In a guided air cylinder this rod carries the thrust from the piston to a tool plate. Datum: the end at the piston, z = 0, with the cylinder retracted.

- Piston: the rod's end sits in a 16 mm recess, 1.5 deep, against an O-ring 9 x 1.5; an M8 screw enters 11.4 mm
- Collar: 16.1 bearing bore and a lip seal for a 16 mm rod; its front face is at z = 38.9
- The collar, with its seal in place, is pushed on over the plate end
- Plate: underside at z = 47.4; an M10 bolt enters 11.5 mm and is tightened to 21.6 N m while retracted, so the rod must be held in the gap
- Travel 25.4 mm forward
- 804 N push, 603 N pull, 1.9 kN at the stops; no air may leak through
- 10,000 a year

A lip seal runs on this rod, so it is C45, turned, ground to 15.9 and hard chromed to size.

The gap between collar and plate is 47.4 - 38.9 = 8.5 mm. It takes spanner flats 14 across and 6 long, with 30 degree ramps of 1.6 mm. Flats and ramps stay outside the collar even when retracted, and the ramps spare the seal when the collar is pushed on. The plate end has a 30 degree lead for the same reason.

Both ends are tapped 16 deep and drilled 19. Between the drill points 6.6 mm of solid steel remains, so air cannot pass through the rod. The M8 countersink is 8.8 across, which leaves flat steel under the 9 mm O-ring.

The part in CadQuery (millimetres):

```python
"""Piston rod."""

from math import radians, tan
import cadquery as cq

CLOSED_L = 72.5  # rear face to tool face, retracted; the machine must guard the closing gap under the plate
EDGE = 0.3  # edge break
SEAL_RAMP = 30  # degrees, wherever a seal or a bush is pushed over an edge
RAMP_L = 0.9
RAMP_RISE = RAMP_L * tan(radians(SEAL_RAMP))
DRILL_POINT = 140
M8 = (8, 1.25, 6.8, 8.8)
M10 = (10, 1.5, 8.5, 10.6)
REAR_RING = (34, 1.5, 35.7, 3.3, 5.4, 2.5, 7)  # DIN 472
REAR_RIM = 1.5  # the cylinder body's rims outside its two retaining rings are narrower than DIN 472 asks for a ring's full load; the hardest stop shears them with 15 MPa
COVER_Z = REAR_RIM + REAR_RING[1]
COVER_T = 4.5
BUMPER_PROUD = 1
CARRIER_Z = COVER_Z + COVER_T + BUMPER_PROUD  # retracted
CARRIER_FLANGE = 1.4
PILOT = 1.5
MAGNET_T = 3
MAGNET_PLAY = 0.2
CARRIER_L = CARRIER_FLANGE + MAGNET_T + MAGNET_PLAY + PILOT  # the hub bottoms, so the bolt doesn't crush the magnet
PISTON_Z = CARRIER_Z + CARRIER_L - PILOT
PISTON_L = 5.5
PLATE_T = 8
PLATE_Z = CLOSED_L - PLATE_T  # retracted
ROD_BORE = 16
ROD_D = ROD_BORE - 0.1  # before chrome
ROD_Z = PISTON_Z + PISTON_L - PILOT
ROD_L = PLATE_Z - ROD_Z
ROD_FLATS, ROD_FLATS_L = 14, 6  # ISO 691 spanner; flats and ramps stay outside the collar over the whole stroke
ROD_TAPPED, ROD_DRILLED = 16, 19  # both ends


def point_length(d):
    """Height of a drill's cone."""
    return d / 2 / tan(radians(DRILL_POINT / 2))


def half_section(*points):
    """A closed outline of (radius, z), to revolve about z."""
    return cq.Workplane("XZ").polyline(points).close()


def tapped(thread, full, depth):
    """What drill, countersink and tap take out, down from z = 0."""
    major, _, core, sink = thread
    section = half_section((0, 0), (sink / 2, 0), (major / 2, -(sink - major) / 2), (major / 2, -full),
                           (core / 2, -full), (core / 2, -depth), (0, -depth - point_length(core)))
    return section.revolve(360, (0, 0, 0), (0, 1, 0))


flat, foot = ROD_FLATS / 2, ROD_L - ROD_FLATS_L
rod = half_section((0, 0), (ROD_D / 2 - EDGE, 0), (ROD_D / 2, EDGE), (ROD_D / 2, ROD_L - RAMP_L),
                   (ROD_D / 2 - RAMP_RISE, ROD_L), (0, ROD_L)).revolve(360, (0, 0, 0), (0, 1, 0))

# Spanner flats, with ramps that spare the rod seal
spanner = (
    cq.Workplane("XZ")
    .polyline([(flat, ROD_L), (flat, foot), (flat + 2, foot - 2 / tan(radians(SEAL_RAMP))), (flat + 2, ROD_L)])
    .close()
    .extrude(ROD_D / 2, both=True)
)
rod = rod.cut(spanner).cut(spanner.mirror("YZ"))

rod = rod.cut(tapped(M10, ROD_TAPPED, ROD_DRILLED).translate((0, 0, ROD_L)))
rod = rod.cut(tapped(M8, ROD_TAPPED, ROD_DRILLED).rotate((0, 0, 0), (1, 0, 0), 180))

result = rod
```
